This platform carries a microplate stage beside an upright sound beam. From the beam, in mm (right, back), five pillars with M5 threads stand at (-109, -77), (57, 73), (-138, 240), (182, 240) and (182, 148). On top are a slide held by M4 screws at (-117 and 123, 190 and 210), a stiffening bar with M5 threads at (-93 and 162, 113), two M4 basin posts at (-46, ±25) and a valve with M4 threads at (-81 and -53, -64). A solenoid with an M12x1 nose hangs at (-63, 0) and gives off 7 W; a 6 mm hose rises at (-87, 16).

The focus drive needs -18 to 87 by ±33 clear. A spare frame lies 10 mm below, at 95 to 215 by -39 to 123; at most its rear 20 mm may be covered. The load is 4 kg, plus 20 N sideways. Water may splash. Forty a year.

The outline follows what must stay open. In front of the slide, the plate is cut back to 42 mm behind the beam, which leaves 9 mm to the focus drive. Further right it is cut back to 106 mm, so it covers only the rear 17 mm of the spare frame. A tongue on the left runs forward to carry basin, solenoid and valve. A window of 20 x 114 mm in it passes the hose.

Thickness is 8 mm. That gives the slide's M4 screws threads two diameters deep, and the solenoid's nose eight turns of M12x1. Everything else has plain clearance holes.

Aluminium also cools the solenoid. Both faces together have about 0.145 m², so at 8 W/m²K its 7 W would warm the plate by 7 / (0.145 x 8) = 6 K, if the heat spreads evenly.

The plate is milled from flat 6061, with inside corners of 6 mm radius that a cutter leaves by itself, and anodised against splashes. It weighs 1.6 kg.

The model, in FreeCAD:

```python
"""Stage plate. Its top face is z = 0, and the sound beam stands at (BEAM_X, BEAM_Y); the other BEAM sizes are the stiffening bar's."""

import FreeCAD as App
import Part
from FreeCAD import Vector

METRIC = {2: (0.4, 2.4, 4.5), 2.5: (0.45, 2.9, 5), 3: (0.5, 3.4, 6), 4: (0.7, 4.5, 8), 5: (0.8, 5.5, 10), 6: (1, 6.6, 11)}  # pitch, clearance, counterbore


def grid(xs, ys):
    return [(x, y) for x in xs for y in ys]


BEAM_X, BEAM_Y = -57, -48
BED = {"X": 300, "Y": 156, "Focus": 88}
BED_HOLES = {kind: grid((30, length - 30) if kind == "X" else (length / 2 - 21, length / 2 + 21), (-10, 10)) for kind, length in BED.items()}
SOURCE = (-167, -13, 224)
TARGET = (-111, -31, 251)
X_AXIS_Y = 152
X_POSE = {SOURCE: 37, TARGET: 66}
PLATE_T = 8
BEAM_FRONT = 60
BEAM_T = 10
BEAM_SCREWS = (-150, 105)
STAGE_PILLARS = [(-166, -125), (0, 25), (-195, 192), (125, 192), (125, 100)]
BASIN_FEET = grid((-46,), (-25, 25))
WIPER_X = -63
DIAL = (-124, -112)
VALVE_SCREWS = grid((-14, 14), (0,))


def shifted(points, x, y):
    return [(x + u, y + v) for u, v in points]


def rounded(shape, radius):
    """The shape with its upright edges filleted."""
    upright = [e for e in shape.Edges if e.BoundBox.ZLength > 1]
    return shape.makeFillet(radius, upright)


def block(x0, x1, y0, y1, z0, z1, radius):
    return rounded(Part.makeBox(x1 - x0, y1 - y0, z1 - z0, Vector(x0, y0, z0)), radius)


def prism(points, start, end, radius):
    outline = Part.makePolygon([Vector(x, y, start) for x, y in points + points[:1]])
    return rounded(Part.Face(outline).extrude(Vector(0, 0, end - start)), radius)


def holes(d, places, depth=15):
    """Cylinders down from the top face, to cut away."""
    return [Part.makeCylinder(d / 2, depth, Vector(x, y, 0), Vector(0, 0, -1)) for x, y in places]


def cleared(size, places, depth=15):
    return holes(METRIC[size][1], places, depth)


def x_bed_screws(nest):
    return shifted(BED_HOLES["X"], nest[0] - X_POSE[nest], X_AXIS_Y)


BEAM_HOLES = grid(BEAM_SCREWS, (BEAM_FRONT + BEAM_T / 2,))
BASIN_POSTS = shifted(BASIN_FEET, BEAM_X, BEAM_Y)

part = prism([(-178, -143), (-97, -143), (-97, -6), (22, -6), (22, 58), (145, 58), (145, 204), (-212, 204), (-212, 90), (-178, 90)], -PLATE_T, 0, 6)
part = part.cut(block(-154, -134, -84, 30, -PLATE_T, 0, 6))
part = part.cut(cleared(5, STAGE_PILLARS + BEAM_HOLES))
part = part.cut(cleared(4, shifted(VALVE_SCREWS, *DIAL) + BASIN_POSTS))
part = part.cut(holes(4, x_bed_screws(SOURCE)))
part = part.cut(holes(12, [(BEAM_X + WIPER_X, BEAM_Y)]))  # M12x1 for the solenoid, which the plate cools

result = part
Part.show(result)
```
